Until its fibres are connected, a transceiver's two SC ports must stay closed against dust, with a closure that one hand can pull out from between two thumbscrews 37.5 mm apart. Measured inward in mm from the ports' mouth, the openings lie at 12.7 centres, measure 9.2 x 7.6 narrowing slightly, and have 2.1 x 1 key slots on one long side; latch hooks begin at 3.4 with a 5.3 gap, and optical barrels of 4.6 diameter with 2.5 bores end at 8.8. It may stand out 16 from the mouth, must not scratch the optics, and 10,000 are needed a year.

Soft TPE grips without a latch and cannot scratch the barrels, so the plug is a single moulding. Two stubs, 3.2 mm long, stop just short of the hooks. They taper at 6° from 9.65 mm wide at the cap to 9.0 mm at the tip, so they enter freely and then tighten over the outer 2 mm. They fill the key slots too.

From each stub a tongue 5 mm wide passes between the hooks with 0.15 mm to spare a side, and its end meets the barrel's at 8.8 mm. Nothing squeezes the two together, so a tongue moulded 0.1 mm short leaves a gap of 0.1 mm; it is the stubs that keep the dust out. A 2.6 mm core, 8.5 mm deep, thins the tongue so that it cools evenly; one slide forms the cores.

Outside, a 26 x 9 mm cap covers both ports, but for the last 0.3 mm of their key slots, which the stubs fill. A waisted grip, 2.4 mm thick with a 3.6 mm bead at its end, gives the fingers a hold and stands out 13.3 mm.

CAD program (FreeCAD, mm):

```python
"""Dust plug. x runs inward, and the ports' mouth is at x = -5.7."""

import math

import FreeCAD as App
import Part
from FreeCAD import Vector

PORT_PITCH = 12.7
PORT_W = 9.1
PORT_H = 7.5
KEY_W = 2.1
KEY_H = 1
OPTICAL_PLANE = 7
FERRULE_GRIP = 3.9
BARREL_NOSE = OPTICAL_PLANE - FERRULE_GRIP
FACE_R = 0.4
MOUTH = -5.7
CAP_W, CAP_H, CAP_T, GRIP_W, GRIP_T, GRIP_END, WAIST_R, BLEND_R = 26, 9, 2.2, 11.2, 2.4, -19, 5, 3
BEAD_L, BEAD_W, BEAD_T = 2.8, 12, 3.6
STUB_L, STUB_TIGHT, STUB_TAPER, TONGUE_W, TONGUE_H, STUB_CORE, STUB_CORE_L = 3.2, 0.55, 6, 5, 6, 2.6, 8.5


def span(x0, x1, width, height):
    """A block from x0 to x1, centred on y and z."""
    return Part.makeBox(x1 - x0, width, height, Vector(x0, -width / 2, -height / 2))


def fillet_at(shape, radius, midpoints):
    """Round the edges that have these midpoints."""
    edges = [e for e in shape.Edges if any(e.CenterOfMass.distanceToPoint(p) < 1e-4 for p in midpoints)]
    return shape.makeFillet(radius, edges)


def port_outline(x, grow, inset):
    """An SC opening, with its key slot toward -z."""
    w = (PORT_W + grow) / 2 - inset
    h = (PORT_H + grow) / 2 - inset
    k = (KEY_W + grow) / 2 - inset
    key_end = (PORT_H + grow) / 2 + KEY_H - inset
    outer, inner = FACE_R - inset, FACE_R + inset
    corners = [
        (w, -h, outer),
        (w, h, outer),
        (-w, h, outer),
        (-w, -h, outer),
        (-k, -h, inner),
        (-k, -key_end, outer),
        (k, -key_end, outer),
        (k, -h, inner),
    ]
    points = [Vector(x, y, z) for y, z, r in corners]
    arcs = []
    for i, (y, z, r) in enumerate(corners):
        corner = points[i]
        back = (points[i - 1] - corner).normalize() * r
        ahead = (points[(i + 1) % len(points)] - corner).normalize() * r
        middle = corner + (back + ahead) * (1 - math.sqrt(0.5))
        arcs.append((corner + back, middle, corner + ahead))
    edges = []
    for i, (start, middle, end) in enumerate(arcs):
        edges.append(Part.Arc(start, middle, end).toShape())
        edges.append(Part.LineSegment(end, arcs[(i + 1) % len(arcs)][0]).toShape())
    return Part.Wire(edges)


shoulder = MOUTH - CAP_T

# The waisted grip: its plan, cut to its side view
cap = span(shoulder, MOUTH, CAP_W, CAP_H)
plan = cap.fuse(span(GRIP_END + BEAD_L / 2, shoulder, GRIP_W, CAP_H)).removeSplitter()
plan = fillet_at(plan, WAIST_R, [Vector(shoulder, s * GRIP_W / 2, 0) for s in (-1, 1)])
plan = fillet_at(plan, FACE_R, [Vector(shoulder, s * CAP_W / 2, 0) for s in (-1, 1)])
side = cap.fuse(span(GRIP_END, shoulder, CAP_W, GRIP_T)).removeSplitter()
side = fillet_at(side, BLEND_R, [Vector(shoulder, 0, s * GRIP_T / 2) for s in (-1, 1)])
bead = fillet_at(
    span(GRIP_END, GRIP_END + BEAD_L, BEAD_W, BEAD_T),
    BEAD_L / 3,
    [Vector(x, 0, s * BEAD_T / 2) for x in (GRIP_END, GRIP_END + BEAD_L) for s in (-1, 1)],
)
plug = plan.common(side).fuse(bead)

# Stubs that grip the openings and fill their key slots, and tongues that pass the hooks and meet the barrels
stub = Part.makeLoft(
    [
        port_outline(MOUTH, STUB_TIGHT, 0),
        port_outline(MOUTH + STUB_L, STUB_TIGHT, STUB_L * math.tan(math.radians(STUB_TAPER))),
    ],
    True,
    True,
)
tongue = fillet_at(
    span(MOUTH, BARREL_NOSE, TONGUE_W, TONGUE_H),
    FACE_R,
    [
        Vector((MOUTH + BARREL_NOSE) / 2, s * TONGUE_W / 2, t * TONGUE_H / 2)
        for s in (-1, 1)
        for t in (-1, 1)
    ],
)
core = Part.makeCylinder(STUB_CORE / 2, STUB_CORE_L, Vector(BARREL_NOSE, 0, 0), Vector(-1, 0, 0))
ports = [Vector(0, s * PORT_PITCH / 2, 0) for s in (-1, 1)]
for port in ports:
    plug = plug.fuse(stub.translated(port)).fuse(tongue.translated(port))
for port in ports:
    plug = plug.cut(core.translated(port))

result = plug.removeSplitter()
Part.show(result)
```
